This one-piece adaptor holds a GL 45 vacuum filter on a GL 56 glass bottle, on one axis. With the bottle's rim as datum, the rim seals on a 50 mm circle, the bottle's shoulder lies 24 mm below, and the right-hand round thread (pitch 4 mm, at most 56.0 mm over crests and 53.3 mm at the core) may start at the rim; above, the filter needs a DIN 168-1 neck (crests 44.3 to 45.0 mm, core at most 42.3 mm, pitch 4 mm), and its gasket face sits 20.6 mm above its skirt's edge; some caps have a plug for a 30 mm bore. It must seal without a separate gasket, bear 196 N of vacuum load, turn by hand in wet gloves at up to 2 N m, work from 4 to 40 °C and withstand solvents, bleach, 121 °C steam and 250 °C dry heat; 1,500 are needed a year.

Sealing on bare glass after 250 °C heat and solvents points to PTFE. It cannot be injection moulded, so the body is turned from sintered tube and its ribs are milled.

The socket is 21 mm deep, which keeps its mouth 3 mm off the bottle's shoulder. Its roots are 56.5 mm across, so it stays free on the glass when cold. A 56.8 mm relief beside the flat floor lets a thread that starts at the rim pass, so the rim always seats first.

The floor is 3 mm thick. As a cantilever from the neck's face to the rim, it sees about 4 MPa under 196 N, below PTFE's yield of about 10 MPa.

The neck is 22 mm long, leaving 1.4 mm under the filter's skirt when the gasket touches. Its thread is 44.7 mm over the crests, and its end chamfer goes below the core, so the sealing face stays unbroken.

Six ribs, 1.75 mm proud, carry the hand's torque on a slippery collar. Their R1.7 roots suit a 3.175 mm cutter.

CAD program (CadQuery, mm):

```python
"""Body."""

from math import hypot, radians, tan
import cadquery as cq

HEIGHT = 46
COLLAR_D = 65
COLLAR_H = 24
MOUTH_CHAMFER = 1
BACK_CHAMFER = 0.5
CORNER_R = 0.4  # inside corners at floor and shoulder
RIBS = 6
RIB_R = 3
OVER_RIBS = 68.5
RIB_ROOT_R = 1.7  # suits the slimmest end mill that reaches the collar's middle from each end
BLANK_D = 69  # the collar as turned, before the ribs are milled
RISE = (BLANK_D - COLLAR_D) / 2  # the collar's chamfers run on so far and bevel the ribs
PITCH = 4
THREAD_DEPTH = 1.35
FLANK_ANGLE = 30
ROOT_WIDTH = 1.3  # flat, as the threading insert leaves it
CREST_R = 0.9  # cut as tangent facets within 0.04 of this round
TOPPING = 0.02  # the turned diameter takes this off the round crest
TURNS = 5
LEAD_IN = 1.5
SOCKET_D = 56.5  # at the roots; still free on a 56.0 neck when shrunk at 4 C
SOCKET_CREST_D = SOCKET_D - 2 * THREAD_DEPTH
SOCKET_DEPTH = 21
SOCKET_RELIEF_D = SOCKET_CREST_D + 2 * LEAD_IN  # clears a bottle's thread right up to its rim
SOCKET_RELIEF_W = 4.5
SOCKET_THREAD_END = SOCKET_DEPTH - 0.7 * PITCH  # the groove runs out in the relief
SOCKET_THREAD_START = SOCKET_THREAD_END - TURNS * PITCH
NECK_D = 44.7
RELIEF_D = NECK_D - 2 * LEAD_IN
RELIEF_W = 6.5
NECK_THREAD_START = COLLAR_H + RELIEF_W - 1  # the groove runs out in the relief
BORE_D = 30
BORE_L = 6  # straight, for a cap's plug seal
BORE_CHAMFER = 0.5
OUTLET_D = 34
OUTLET_EDGE_R = 3


def corner(r, z):
    return cq.selectors.NearestToPointSelector((r, z, 0))


def thread_turn(crest_d, way):
    """One turn of the thread's groove, rising from z = 0; way is 1 in a socket and -1 on a neck."""
    root = crest_d / 2 + way * THREAD_DEPTH
    crest = crest_d / 2 - way * TOPPING
    flank_top = ROOT_WIDTH / 2 + (THREAD_DEPTH + TOPPING) * tan(radians(FLANK_ANGLE))
    edge = PITCH / 2 - TOPPING
    half = [(root, ROOT_WIDTH / 2), (crest, flank_top), (crest, edge), (crest - way, edge)]
    groove = (
        cq.Sketch()
        .polygon([*half, *[(r, -z) for r, z in reversed(half)], half[0]])
        .vertices(corner(crest, flank_top) + corner(crest, -flank_top))
        .fillet(CREST_R)
        .reset()
    )
    helix = cq.Workplane(obj=cq.Wire.makeHelix(PITCH, PITCH, crest_d / 2))
    return cq.Workplane("XZ").placeSketch(groove).sweep(helix, isFrenet=True)


collar_r, blank_r, neck_r, relief_r = COLLAR_D / 2, BLANK_D / 2, NECK_D / 2, RELIEF_D / 2
socket_r, floor_r, outlet_r, bore_r = SOCKET_CREST_D / 2, SOCKET_RELIEF_D / 2, OUTLET_D / 2, BORE_D / 2

# Turned shape, mouth on z = 0
profile = (
    cq.Sketch()
    .polygon([
        (socket_r + LEAD_IN, 0), (collar_r - MOUTH_CHAMFER, 0),
        (blank_r, MOUTH_CHAMFER + RISE), (blank_r, COLLAR_H - BACK_CHAMFER - RISE),
        (collar_r - BACK_CHAMFER, COLLAR_H), (relief_r, COLLAR_H),
        (relief_r, COLLAR_H + RELIEF_W), (neck_r, COLLAR_H + RELIEF_W + LEAD_IN),
        (neck_r, HEIGHT - LEAD_IN), (relief_r, HEIGHT),
        (bore_r + BORE_CHAMFER, HEIGHT), (bore_r, HEIGHT - BORE_CHAMFER),
        (bore_r, HEIGHT - BORE_L), (outlet_r, SOCKET_DEPTH),
        (floor_r, SOCKET_DEPTH), (floor_r, SOCKET_DEPTH - SOCKET_RELIEF_W),
        (socket_r, SOCKET_DEPTH - SOCKET_RELIEF_W - LEAD_IN), (socket_r, LEAD_IN),
        (socket_r + LEAD_IN, 0),
    ])
    .vertices(corner(outlet_r, SOCKET_DEPTH))
    .fillet(OUTLET_EDGE_R)
    .reset()
    .vertices(corner(floor_r, SOCKET_DEPTH) + corner(relief_r, COLLAR_H))
    .fillet(CORNER_R)
    .reset()
)
body = cq.Workplane("XZ").placeSketch(profile).revolve(360, (0, 0, 0), (0, 1, 0))

# Collar outline with its grip ribs
outline = (
    cq.Workplane("XY")
    .circle(collar_r)
    .extrude(HEIGHT)
    .polarArray(OVER_RIBS / 2 - RIB_R, 0, 360, RIBS)
    .circle(RIB_R)
    .extrude(HEIGHT)
    .edges("|Z")
    .filter(lambda e: abs(hypot(e.Center().x, e.Center().y) - collar_r) < 1e-4)
    .fillet(RIB_ROOT_R)
)
body = body.intersect(outline)

# Socket thread and neck thread
for crest_d, way, start in ((SOCKET_CREST_D, 1, SOCKET_THREAD_START), (NECK_D, -1, NECK_THREAD_START)):
    turn = thread_turn(crest_d, way)
    for k in range(TURNS):
        body = body.cut(turn.translate((0, 0, start + k * PITCH)))

result = body
```
